Fitters lift a 220 kg bench machine by two flat steel bars, 25 x 10 mm, pushed under it from the front. Each bar passes a front and a rear holder. Design the holder; we need 800 a year.

The datum is the underside of a 6 mm steel corner plate, 70 mm above the bench.
- The holder joins that underside, where the plate is 73 mm long in the bar's direction.
- If the lift is uneven, two holders carry everything, 1,080 N each.
- A levelling foot's base begins 27 mm to one side of the bar's centre, and a cover's edge 42 mm to the other.
- The machine's front is 69 mm ahead of the front plate.
- The bar must slide in by hand, without tools.

A short piece of rectangular steel tube is already the right shape. At 30 x 15 x 2 mm it leaves an opening of 26 x 11 mm, so the bar has 1 mm of play each way. It reaches only 15 mm down and 15 mm to either side.

The bar is lifted at its ends, so it bows and tilts in the tube. It pushes up against the upper wall at the outer mouth, and down on the lower wall at the inner end. A hand 60 mm ahead of the machine is 129 mm from the front holder's mouth. If the bar's middle helps with nothing, the lower wall is pulled down with 1,080 x 129 / 70 = 1,990 N. The mouth takes 1,080 + 1,990 = 3,070 N, which go through the upper wall straight into the 6 mm plate.

The weld must hold the 1,990 N, so it runs along both long sides, right to the inner end. Over the last 20 mm, two side walls of 2 mm, and two welds with a 2 mm throat, each see 1,990 / (2 x 20 x 2) = 25 MPa. The lower wall also bends. The bar is five times as thick and stays flat, so it bears close to the side walls, at most 2 mm from their middles. That adds 1,990 / 2 x 2 / (20 x 2² / 6) = 149 MPa at the corners. Together they make 174 MPa, and the tube's mild steel yields at 235 MPa. That is why a 2 mm wall is enough.

A mild steel bar would be the weak spot. At the mouth it sees 1,080 x 129 / (25 x 10² / 6) = 334 MPa, and mild steel yields at 235 MPa. It would bend under the machine. So I ask the bars' designer for quenched and tempered 42CrMo4, which yields at 750 MPa, 2.2 times what the bar sees. The grade is to be stamped on both ends of each bar, and nobody may lift with a bar that lacks the stamp.

I make it 70 mm long, nearly the plate's full length, to guide the bar. It is sawn, tumbled to take the burrs off the mouth, and then welded and coated with the frame.

The model, in build123d:

```python
"""Lifting socket. The origin is the middle of the tube. The bar runs along Y, and the plate's underside, the brief's datum, is at z = 7.5."""

import math
from build123d import *

UP = (0, 0, 1)
RIGHT = (1, 0, 0)
BACK = (0, 1, 0)
CUT = Mode.SUBTRACT


def about(half):
    return (-half, half)


TUBE = 30
TUBE_WALL = 2


def outline(points):
    """A face through points (x, y) or (x, y, corner radius)."""
    corners, turns = [Vector(*p[:2]) for p in points], []
    for k, (point, corner) in enumerate(zip(points, corners)):
        a, b = (corners[k - 1] - corner).normalized(), (corners[(k + 1) % len(corners)] - corner).normalized()
        r, half = (*point, 0)[2], math.radians(a.get_angle(b)) / 2
        turns.append((corner + a * (r / math.tan(half)), corner + (a + b).normalized() * (r / math.sin(half) - r), corner + b * (r / math.tan(half))) if r else (corner, None, corner))
    edges = []
    for (start, middle, end), following in zip(turns, turns[1:] + turns[:1]):
        edges += [Edge.make_three_point_arc(start, middle, end)] if middle else []
        edges += [Edge.make_line(end, following[0])] if (end - following[0]).length > 1e-6 else []
    return Face(Wire(edges))


def rectangle(xs, ys, r=0):
    return [(xs[0], ys[0], r), (xs[1], ys[0], r), (xs[1], ys[1], r), (xs[0], ys[1], r)]


def centred(w, h, r=0, x=0, y=0):
    return rectangle((x - w / 2, x + w / 2), (y - h / 2, y + h / 2), r)


def prism(outlines, span, axis="Z", mode=Mode.ADD):
    """Extrudes one outline, or a list of them, over a span of an axis. Outlines lie in xy, yz or xz."""
    plane, way = {"Z": (Plane.XY.offset(span[0]), UP), "X": (Plane.YZ.offset(span[0]), RIGHT), "Y": (Plane.XZ.offset(-span[0]), BACK)}[axis]
    faces = [outlines] if isinstance(outlines, Face) else [outline(points) for points in (outlines if isinstance(outlines[0], list) else [outlines])]
    faces = [plane.from_local_coords(face) for face in faces]
    extrude(faces, span[1] - span[0], way, mode=mode)


def tube(w, h, wall, span, axis, r=3):
    prism(centred(w, h, r), span, axis)
    prism(centred(w - 2 * wall, h - 2 * wall, r - wall), span, axis, CUT)


with BuildPart() as socket:
    tube(TUBE, 15, TUBE_WALL, about(35), "Y")

result = socket.part
```
